- Carries the electronics in a humanoid robot's chest. 30 a year.
- Datum: x from the centre line, z up from the trunk's base plate. The top plate is at z 210.
- It sits on the front faces of two flanks, whose outer sides are at x ±74. Their M3 threads are at x ±70, z 16, 106 and 192.
- In front: a computer of 480 g (M3 threads at x ±46, z 92 and 170), one of 340 g (x ±46, z 21 and 79), and a speaker (x ±24, z 190).
- Behind, on 5 mm spacers: a power board (x ±47.5, z 47.5 and 138.5) and a small board (x ±37.5, z 15.5 and 36.5).
- The chest cover is held by screws from behind at x ±58, z 34 and 131.
- The computers' cables leave their sides at x ±50 and must reach the boards behind. Air has to pass too.
- Footfalls shake everything at about 3 g.

Every neighbour lies in a plane parallel to the flanks' faces, so a flat plate does the whole job, and laser-cut 5052-H32 needs no tool at 30 a year. The load is small: 0.82 kg x 3 x 9.81 = 24 N from the computers, spread over six screws.

Thickness is set by the threads. Boards and speaker screw straight into the plate, and 4 mm gives eight turns of M3. These ten holes are drilled and tapped after cutting. The flank, computer and chest cover screws pass through 3.4 mm clearance holes.

The plate is 147.4 x 198 mm, so it stays 0.3 mm inside the flanks' outer sides and clear of the base and top plates. Two slots of 12 x 78 mm beside the computers let their cables and air through. A central window of 56 x 89 mm takes out about 53 g where nothing is fastened.

The model, in build123d:

```python
"""Tray. Drawn flat: x across the trunk, y up it. The base plate's top is at y 174, so y is the brief's z + 174; the rear face is at z = 0."""

import math
from build123d import *

SHOULDER_SEAT = 66
CLEARANCE = {2: 2.2, 2.5: 2.9, 3: 3.4, 4: 4.5, 5: 5.5, 6: 6.6}
FRAME_X = (SHOULDER_SEAT, 74)
FRAME_Y = (-42, 52)
TRAY_Y, TRAY_Z, TRAY_SCREWS = -46, (180, 378), (190, 280, 366)
CHEST_SCREWS = [(s * 58, z) for s in (1, -1) for z in (208, 305)]
COMPUTERS = {"GPU module": (100, 86, 27, 305), "Motion computer": (100, 66, 26, 224)}  # width, height, depth, z
BOARDS = {"Power board": (104, 100, 267), "Bridge board": (84, 30, 200)}  # width, height, z; both lie open behind the tray
BOARD_INSET = 4.5
SPEAKER_Z = 364  # on the tray's front, over the GPU module
FRONT = Plane.XZ


def outline(corners):
    """A closed sketch through corners (u, v) or (u, v, radius)."""
    edges, ends = [], []
    for before, here, after in zip(corners[-1:] + corners[:-1], corners, corners[1:] + corners[:1]):
        p = Vector(here[:2])
        if len(here) < 3:
            ends.append((p, p))
            continue
        a, b = ((Vector(q[:2]) - p).normalized() for q in (before, after))
        half = math.acos(a.dot(b)) / 2
        ends.append((p + a * (here[2] / math.tan(half)), p + b * (here[2] / math.tan(half))))
        edges.append(Edge.make_three_point_arc(ends[-1][0], p + (a + b).normalized() * (here[2] / math.sin(half) - here[2]), ends[-1][1]))
    edges += [Edge.make_line(a[1], b[0]) for a, b in zip(ends, ends[1:] + ends[:1]) if (a[1] - b[0]).length > 1e-6]
    face = Face(Wire(edges))
    return face if face.normal_at().Z > 0 else -face


def oblong(u0, u1, v0, v1, radius=0):
    return outline([(u, v, radius) if radius else (u, v) for u, v in ((u0, v0), (u1, v0), (u1, v1), (u0, v1))])


def slab(sketch, plane, start, end, mode=Mode.ADD):
    """Extrudes a sketch from start to end along a plane's normal; on FRONT these are values of y."""
    start, end = (-end, -start) if plane is FRONT else (start, end)
    extrude(plane.offset(start) * sketch, end - start, dir=plane.z_dir, mode=mode)


def block(xs, ys, zs, mode=Mode.ADD, radius=0):
    slab(oblong(*sorted(xs), *ys, radius), Plane.XY, *zs, mode)


def spun(profile):
    """The solid that a profile of (radius, z) gives about z."""
    return Solid.revolve(Plane.XZ * outline(profile), 360, Axis.Z)


def turned(profile, *places, mode=Mode.ADD):
    """Revolves a profile about z, or about each of the places."""
    solid = spun(profile)
    add([place * solid for place in places or [Location()]], mode=mode)


def tube(outside, inside, z0, z1):
    return [(inside / 2, z0), (outside / 2, z0), (outside / 2, z1), (inside / 2, z1)]


def disc(d, z0, z1, *places, mode=Mode.ADD):
    turned(tube(d, 0, z0, z1), *places, mode=mode)


def bore(d, z0, z1, *places):
    disc(d, z0, z1, *places, mode=Mode.SUBTRACT)


def corners_of(width, height, z, inset):
    return [(i * (width / 2 - inset), z + k * (height / 2 - inset)) for i in (1, -1) for k in (1, -1)]


thick = FRAME_Y[0] - TRAY_Y
through = [(s * sum(FRAME_X) / 2, z) for s in (1, -1) for z in TRAY_SCREWS] + CHEST_SCREWS + [at for w, h, _, z in COMPUTERS.values() for at in corners_of(w, h, z, 4)]
with BuildPart() as part:
    block((0.3 - FRAME_X[1], FRAME_X[1] - 0.3), TRAY_Z, (0, thick), radius=5)
    block((-28, 28), (228, 317), (0, thick), Mode.SUBTRACT, 6)
    for s in (1, -1):  # ways for the computers' cables and their air
        block((s * 53, s * 65), (218, 296), (0, thick), Mode.SUBTRACT, 5)
    bore(CLEARANCE[3], 0, thick, *[Pos(at) for at in through])
    bore(3, 0, thick, *[Pos(at) for w, h, z in BOARDS.values() for at in corners_of(w, h, z, BOARD_INSET)], Pos(24, SPEAKER_Z), Pos(-24, SPEAKER_Z))

result = part.part
```
